A hand lever turns a 6 mm shaft through 120°, and this part on the shaft's end must turn that into a 6 mm straight stroke of a bolt, at right angles to the shaft. The shaft has a flat 2 mm from its axis over its last 6.4 mm, where a clip can hold the part; with the lock shut the flat faces up and the bolt is at the left end of its stroke, and the shaft then turns clockwise to move it right. The bolt is 8 mm thick and can have a slot up to 20 mm wide, open below; the shaft also slides 2.5 mm lengthwise, during which the part must stay in the slot. It moves only the bolt's own friction, dry and near 100 °C, and 2,000 are needed a year.

A round eccentric in a parallel slot drives the bolt both ways without a return spring. For a 120° turn, placed evenly about the top, the stroke is 2 × throw × sin 60°. With 3.6 mm of throw that is 6.2 mm. Play in the slot takes 0.2 mm of it; the hole's play on the shaft, 0.1 mm all round, lets the disc shift and lag by 2° to 4°, and takes about 0.35 mm more. That leaves 5.7 mm, 0.3 short of the 6 needed. Before the part is made, the throw must grow to 3.8 mm, which gives 6.0 and thins the wall opposite the throw to 1.6 mm.

With the lock shut, the eccentric's centre therefore lies 30° above the horizontal on the left, and the flat in the hole ties it to that angle.

The disc is 17 mm across. Its thinnest wall, opposite the throw, is 8.5 − 3.6 − 3.1 = 1.8 mm. It is 4 mm thick, so with the shaft's 2.5 mm of slide it stays within the 8 mm bolt. The hole is 6.2 mm with its flat at 2.1 mm, which slips over the shaft. The whole outline is one laser cut in 304 plate, without machining.

The part in OpenSCAD (millimetres):

```openscad
// Lock cam.

$fn = 96;

LOCK_TURN = 120;
SHAFT_FLAT = 2;
SHAFT_HOLE = 6.2;
CAM_D = 17;
CAM_T = 4;
CAM_THROW = 3.6;
CAM_ANGLE = 90 + LOCK_TURN / 2;

eps = 0.01;

function polar(r, angle) = [r * cos(angle), r * sin(angle)];

module flatted(d, flat, z0, z1) {
    translate([0, 0, z0])
        linear_extrude(z1 - z0)
            difference() {
                circle(d = d);
                translate([-d, flat]) square([2 * d, d - flat]);
            }
}

difference() {
    translate(polar(CAM_THROW, CAM_ANGLE))
        cylinder(d = CAM_D, h = CAM_T);
    flatted(SHAFT_HOLE, SHAFT_FLAT + 0.1, -eps, CAM_T + eps);
}
```
